This piece leaves the side of a robot joint's housing, a 135 mm cylinder, at right angles and joins the neighbouring link. Measured from where the two axes cross, its rim lies 81 mm out; the housing offers four M5 threads 53.5 mm either way along it and 15 mm to either side, a 4 mm dowel at +53.5 mm on the centre line, and an 80 mm hole for fingers and a cable plug. The link enters with a 123.98 mm h6 spigot, 9 mm long, which has six radial M4 threads 5 mm inside the rim, the first 30° from the housing's axis, and a 3 mm dowel hole in its end, 58.7 mm from the centre toward −53.5 mm. Neighbouring covers are 135 mm across. It passes 117 N m in work and 277 N m at most, indoors. 600 are needed a year.

The piece is mostly round, so I turn it from 6061 bar, then mill the saddle and a 45° mitre. At 136 mm across it is 0.5 mm prouder than the housing all round, which leaves the mitre's points a 0.5 mm land instead of a feather edge. A 0.5 mm chamfer brings the rim back to 135 mm.

The skirt is 2 mm thick. Two tabs stay at the socket's floor for the M5 screws, and the middle is open for the fingers. In twist each screw sees 277 / (4 × 0.0556) = 1.2 kN, or 88 MPa on its 14.2 mm² thread.

The socket is 124 H7 and 9.5 mm deep, so the spigot never bottoms. Notches 12 mm wide, open to the rim, give the countersunk M4 heads a flat seat on 4.4 mm of wall. Six saw slots run round the rim. Tumbling breaks the milled edges before black anodising.

CAD program (CadQuery, mm):

```python
"""Branch."""

import cadquery as cq

R = 67.5  # housings, bands and sleeves
BRANCH = 81  # to the branch's rim
VENT_W = 2.5
VENT_SAW, VENT_DEEP = 25, 6.5  # the slots are plunged with a slitting saw, so their ends slope inside
CLEAR = {3: 3.4, 4: 4.5, 5: 5.5, 6: 6.6, 8: 9}
SUNK = {3: 6.72, 4: 8.96, 5: 11.2}  # ISO 10642
SLIP, TIGHT = 0.1, 0.02  # over a dowel, in the hole that it leaves; under it, in the hole that keeps it
LEAD = 0.5
MITRE_LAND = 0.5  # along the mitre and at its two points, in place of a feather edge
BRANCH_R = R + MITRE_LAND
SOCKET_R, SOCKET_FLOOR = 62, 71.5
EAR_R, TAB_BACK, TAB_EDGE, TAB_CORNER = 66, 64, 46.5, 6.5
SADDLE_X, SADDLE_Y = 53.5, 15  # four screws and a dowel
SADDLE_SCREWS = [(x, y) for x in (-SADDLE_X, SADDLE_X) for y in (-SADDLE_Y, SADDLE_Y)]
RIM_DOWEL = (-58.7, 0)  # each spigot has one hole for it, and so goes in one way only
RIM_NOTCH_W, RIM_NOTCH_L, RIM_NOTCH_R = 12, 11, 66.4  # round each screw's head, open to the rim
RIM_NOTCH_CORNER = 1.6  # the notches are milled from the rim, so their ends are square
RIM_SCREWS = (30, 360, 6)  # first angle, span, count
RIM_IN = 5
BRANCH_VENTS, BRANCH_VENT_IN = (0, 360, 6), 5.5


def countersunk(d, deep):
    """A cutter for a countersunk hole down from the origin, with room for the head above it."""
    hole_r, head_r = CLEAR[d] / 2, SUNK[d] / 2
    return (
        cq.Workplane("XZ")
        .polyline([
            (0, -deep), (hole_r, -deep), (hole_r, hole_r - head_r),
            (head_r, 0), (head_r, deep), (0, deep),
        ])
        .close()
        .revolve(360, (0, 0, 0), (0, 1, 0))
    )


def level(z):
    return cq.Workplane("XY", origin=(0, 0, z))


BRANCH_SECTION = [
    (BRANCH_R, 0),
    (BRANCH_R, BRANCH - MITRE_LAND),
    (BRANCH_R - MITRE_LAND, BRANCH),
    (SOCKET_R + LEAD, BRANCH),
    (SOCKET_R, BRANCH - LEAD),
    (SOCKET_R, SOCKET_FLOOR),
    (TAB_EDGE - 1, SOCKET_FLOOR),
    (TAB_EDGE - 1, TAB_BACK),
    (EAR_R, TAB_BACK),
    (EAR_R, 0),
]
OPENING_R = SOCKET_R - 0.5

branch = cq.Workplane("XZ").polyline(BRANCH_SECTION).close().revolve(360, (0, 0, 0), (0, 1, 0))

# two tabs stay, for the saddle's screws
opening = (
    level(TAB_BACK)
    .circle(OPENING_R)
    .extrude(SOCKET_FLOOR - TAB_BACK)
    .intersect(cq.Workplane("XY").box(2 * TAB_EDGE, 3 * R, 3 * R))
    .edges("|Z")
    .fillet(TAB_CORNER)
)
branch = branch.cut(opening)

# the saddle
saddle = cq.Workplane("XY").cylinder(3 * R, R).rotate((0, 0, 0), (0, 1, 0), 90)
branch = branch.cut(saddle)

# the mitre
mitre = (
    cq.Workplane("XZ")
    .polyline([(0, 0), (-BRANCH, BRANCH), (-BRANCH, -1), (BRANCH, -1), (BRANCH, BRANCH)])
    .close()
    .extrude(BRANCH, both=True)
)
branch = branch.cut(mitre)

saddle_screw = countersunk(5, 10).val()
branch = branch.cut(
    level(SOCKET_FLOOR).pushPoints(SADDLE_SCREWS).eachpoint(lambda loc: saddle_screw.moved(loc), True)
)
branch = (
    branch.copyWorkplane(level(SOCKET_FLOOR))
    .pushPoints([(SADDLE_X, 0)])
    .hole(4 + SLIP, 8)
    .copyWorkplane(level(SOCKET_FLOOR))
    .pushPoints([RIM_DOWEL])
    .hole(3 - TIGHT, 8)
)

# notches for the screws' heads
notch = (
    cq.Workplane("XY")
    .box(RIM_NOTCH_W, RIM_NOTCH_W, RIM_NOTCH_L, centered=(True, True, False))
    .edges("|Z")
    .fillet(RIM_NOTCH_CORNER)
    .val()
)
branch = branch.cut(
    level(BRANCH - RIM_NOTCH_L)
    .polarArray(RIM_NOTCH_R + RIM_NOTCH_W / 2, *RIM_SCREWS)
    .eachpoint(lambda loc: notch.moved(loc), True)
)

rim_screw = countersunk(4, 7).rotate((0, 0, 0), (0, 1, 0), 90).val()
branch = branch.cut(
    level(BRANCH - RIM_IN)
    .polarArray(RIM_NOTCH_R, *RIM_SCREWS)
    .eachpoint(lambda loc: rim_screw.moved(loc), True)
)

vents = (
    level(BRANCH - BRANCH_VENT_IN)
    .polarArray(BRANCH_R + VENT_SAW / 2 - VENT_DEEP, *BRANCH_VENTS)
    .circle(VENT_SAW / 2)
    .extrude(VENT_W / 2, both=True)
)
branch = branch.cut(vents)

result = branch
```
